Please design the front end of a 32 mm bore air cylinder, 8 bar, 60 a year. Datum: the rod axis and the face where the tube (32 x 38 mm) seats.

Behind the datum, the piston stops on your part 7 mm inside the tube. A 16 mm plunger, 16 mm long, first runs into it through a 16 x 2 O-ring; trapped air must leave past an M5 needle and return past a 3 mm ball. A 29 x 2 O-ring seals the tube. Four M6 tie rods on a 32.5 mm square engage 10 mm.

In front stands a block, at most 40 mm from the datum, with a 22 mm bore and M5 threads at ±27.5 mm across and ±9.5 mm up. The 12 mm rod needs an O-ring (12 x 2), a bush (16 x 15) and a wiper (16 x 3).

A moving collar comes within 26 mm of the axis at one side, up to 19 mm from the block. Air enters by G1/8 on top.

The part joins round bores to a square bolt pattern, so it is aluminium 6061, with the round features turned and a 45 mm square, the ears and the air ways milled. At 8 bar the piston force is 804 mm² × 0.8 = 643 N, or 161 N for each M5 screw.

The screws lie outside the square, so two ears carry them. The ears are 8 mm thick and lie against the block, ahead of the collar's reach. Behind them the square's half width of 22.5 mm passes the collar.

A 21.96 mm pilot, 11 mm long, centres the part in the block and gives length for bush and wiper. The 7 mm spigot carries the tube's seal.

The plunger enters a pocket 16.5 mm wide and 24 mm deep. Two 2 mm holes in the spigot's face lead air round the plunger's seal, one to the needle and one to the ball. The port opens into the pocket behind that seal.

The part in build123d (millimetres):

```python
"""Cylinder head. Origin at the datum: +z (TOP) runs back into the tube, +y (BACK) is up, and the collar passes at -x, the ball's side."""

from math import radians, tan
from typing import NamedTuple
from build123d import *

TOP = (0, 0, 1)
BOTTOM = (0, 0, -1)
BACK = (0, 1, 0)
HANGING = (Align.CENTER, Align.CENTER, Align.MAX)
SIDES = (-1, 1)


class Holes(NamedTuple):
    """Equal holes that enter the face looking toward side. kind: drilled, tapped, reamed or bored."""

    side: tuple
    at: list
    d: float
    depth: float
    kind: str = "drilled"
    through: bool = False
    counterbore: tuple = (0, 0)
    onward: tuple = (0, 0)  # a smaller drilling that runs on: diameter, depth


class Seal(NamedTuple):
    """An O-ring, and the diameter and width of its groove."""

    bore: float
    cord: float
    root: float
    width: float


G18, PORT_DEPTH = 9.73, 9.5  # G1/8 port, ISO 1179-1
PITCH = {2: 0.4, 3: 0.5, 4: 0.7, 5: 0.8, 6: 1, 8: 1.25, 10: 1.5, G18: 0.907}
TAP_DRILL = {2: 1.6, 3: 2.5, 4: 3.3, 5: 4.2, 6: 5, 8: 6.8, 10: 8.5, G18: 8.8}
DRILL_POINT = 140
TAP_RUN_OUT = 1.6  # pitches drilled past a blind thread
REAM_STOCK, REAM_RUN_OUT = 0.2, 1
LEAD_IN = 0.5
SLIP = 0.04  # play of a located or guided part, off the shaft
ROD_RING = Seal(12, 2, 15.5, 2.8)
CUSHION_RING = SHANK_RING = Seal(16, 2, 19.5, 2.8)
BARREL_RING = Seal(29, 2, 29, 2.8)
PILOT_D, PILOT_L = 22, 11
EAR_SCREW, EAR_R, EAR_T, EAR_ROOT_R = (27.5, 9.5), 5, 8, 3.5  # the cylinder's head is screwed on by an ear at each side
CYLINDER_SCREW_XZ = [(sx * EAR_SCREW[0], sz * EAR_SCREW[1]) for sx in SIDES for sz in SIDES]  # from the cylinder's axis
BORE = 32
CAP_W = 45
CAP_R = 4
CYLINDER_HEAD_L = 34
TIE_SQUARE = 32.5
TIE_D = 6
TIE_SINK = 10
SPIGOT_L, SPIGOT_PLAY = 7, 0.1
CUSHION_BORE = 16.5
CUSHION_DEPTH, CUSHION_SEAL_Z = 24, 3.5
ROD_BORE = 12.2
ROD_SEAL_Z = -22
ROD_BUSH = (16, 15)
ROD_WIPER_T = 3
TIE_XY = [(sx * TIE_SQUARE / 2, sy * TIE_SQUARE / 2) for sx in SIDES for sy in SIDES]
PORT_Z, NEEDLE_Z, BYPASS_X = -13, -6, 12.2
NEEDLE_D = 5
CAP_PORT = Holes(BACK, [(0, CAP_W / 2, PORT_Z)], G18, PORT_DEPTH, "tapped", onward=(5, 16))
CAP_VALVES = [Holes((s, 0, 0), [(s * CAP_W / 2, 0, NEEDLE_Z)], NEEDLE_D, 10.5, "tapped", onward=(2, 15.5)) for s in SIDES]  # needle at +x, ball check at -x
CAP_BYPASSES = Holes(TOP, [(s * BYPASS_X, 0, SPIGOT_L) for s in SIDES], 2, SPIGOT_L - NEEDLE_Z)
CYLINDER_HEAD_TIES = Holes(TOP, [(x, y, 0) for x, y in TIE_XY], TIE_D, TIE_SINK + 1.6, "tapped")
CYLINDER_HEAD_MOUNT = Holes(BOTTOM, [(x, y, -CYLINDER_HEAD_L) for x, y in CYLINDER_SCREW_XZ], 5.5, EAR_T, through=True)


def pose(origin, axis=TOP, x=None):
    """The place at origin whose z runs along axis."""
    return Plane(origin, x_dir=x, z_dir=axis).location


def core_size(h):
    """Diameter and depth of the drilling that a hole starts from."""
    if h.kind == "tapped":
        return TAP_DRILL[h.d], h.depth + (0 if h.through else TAP_RUN_OUT * PITCH[h.d])
    if h.kind == "reamed":
        return round(h.d - REAM_STOCK, 1), h.depth + (0 if h.through else REAM_RUN_OUT)
    return h.d, h.depth


def point_length(d):
    return d / 2 / tan(radians(DRILL_POINT / 2))


def drilling(d, depth, pointed=True):
    Cylinder(d / 2, depth, align=HANGING, mode=Mode.SUBTRACT)
    if pointed:
        with Locations((0, 0, -depth)):
            Cone(0, d / 2, point_length(d), align=HANGING, mode=Mode.SUBTRACT)


def holes(*patterns):
    for h in patterns:
        with Locations(*[pose(p, h.side) for p in h.at]):
            drilling(*core_size(h), pointed=not h.through and h.kind != "bored")
            if h.kind in ("tapped", "reamed"):
                drilling(h.d, h.depth, pointed=False)
            if h.kind in ("reamed", "bored"):
                Cone(h.d / 2 - LEAD_IN, h.d / 2 + LEAD_IN, 2 * LEAD_IN, align=HANGING, mode=Mode.SUBTRACT)
            if h.counterbore[0]:
                drilling(*h.counterbore, pointed=False)
            if h.onward[0]:
                drilling(*h.onward)


def outline(corners):
    """A face from corners (u, v) or (u, v, radius)."""
    with BuildSketch() as sketch:
        Polygon(*[c[:2] for c in corners], align=None)
        for u, v, r in [c for c in corners if len(c) == 3]:
            fillet(sketch.vertices().sort_by_distance((u, v, 0))[0], r)
    return sketch.sketch


def mirrored(half):
    """The whole outline from its half at +u."""
    return half + [(-c[0], *c[1:]) for c in reversed(half)]


def turned(profile, mode=Mode.ADD):
    """Revolves a half section of (diameter, z) about z."""
    revolve(Plane.XZ * outline([(d / 2, z) for d, z in profile]), Axis.Z, mode=mode)


def groove(d_in, d_out, z, width):
    turned_ring = Plane.XZ * Pos((d_in + d_out) / 4, z) * outline([(s * (d_out - d_in) / 4, t * width / 2) for s, t in ((-1, -1), (1, -1), (1, 1), (-1, 1))])
    revolve(turned_ring, Axis.Z, mode=Mode.SUBTRACT)


def outer_seal_groove(ring, z):
    groove(ring.root, ring.root + 4 * ring.cord, z, ring.width)


def inner_seal_groove(ring, z):
    groove(ring.bore - 1, ring.root, z, ring.width)


def chamfered(d, z0, z1, size=LEAD_IN):
    """Section of a diameter with a chamfer at each end; a negative size makes it a bore."""
    way = abs(size) if z1 > z0 else -abs(size)
    return [(d - 2 * size, z0), (d, z0 + way), (d, z1 - way), (d - 2 * size, z1)]


def rounded_rectangle(w, h, r):
    return mirrored([(w / 2, -h / 2, r), (w / 2, h / 2, r)])


CAP_OUTLINE = rounded_rectangle(CAP_W, CAP_W, CAP_R)
SPIGOT = [(BORE - SPIGOT_PLAY, 0), *chamfered(BORE - SPIGOT_PLAY, 0, SPIGOT_L)[2:]]
SPIGOT_SEAL_Z = 4
CUSHION_POCKET = Holes(TOP, [(0, 0, SPIGOT_L)], CUSHION_BORE, CUSHION_DEPTH, "bored")


def end_cap(length):
    """The square with its spigot, cushion pocket, port, and holes for needle and ball check."""
    extrude(outline(CAP_OUTLINE), length, dir=BOTTOM)
    turned([(0, 0), *SPIGOT, (0, SPIGOT_L)])
    outer_seal_groove(BARREL_RING, SPIGOT_SEAL_Z)
    holes(CUSHION_POCKET, CAP_PORT, *CAP_VALVES, CAP_BYPASSES)
    inner_seal_groove(CUSHION_RING, CUSHION_SEAL_Z)


PILOT_END = -CYLINDER_HEAD_L - PILOT_L
PILOT = [(PILOT_D - SLIP, -CYLINDER_HEAD_L), *chamfered(PILOT_D - SLIP, 0, PILOT_END)[2:]]
ROD_BUSH_SEAT = Holes(BOTTOM, [(0, 0, PILOT_END)], ROD_BUSH[0], ROD_BUSH[1] + ROD_WIPER_T, "bored")
EAR_X, EAR_Y = (u + EAR_R for u in EAR_SCREW)
EAR_CORNERS = [(CAP_W / 2, CAP_W / 2, CAP_R), (CAP_W / 2, EAR_Y, EAR_ROOT_R), (EAR_X, EAR_Y, EAR_R)]
EAR_OUTLINE = mirrored([(x, -y, r) for x, y, r in EAR_CORNERS] + EAR_CORNERS[::-1])

with BuildPart() as part:
    end_cap(CYLINDER_HEAD_L)
    extrude(Plane.XY.offset(-CYLINDER_HEAD_L) * outline(EAR_OUTLINE), EAR_T, dir=TOP)
    turned([(0, -CYLINDER_HEAD_L), *PILOT, (0, PILOT_END)])
    drilling(ROD_BORE, -PILOT_END, pointed=False)
    inner_seal_groove(ROD_RING, ROD_SEAL_Z)
    holes(ROD_BUSH_SEAT, CYLINDER_HEAD_TIES, CYLINDER_HEAD_MOUNT)

result = part.part
```
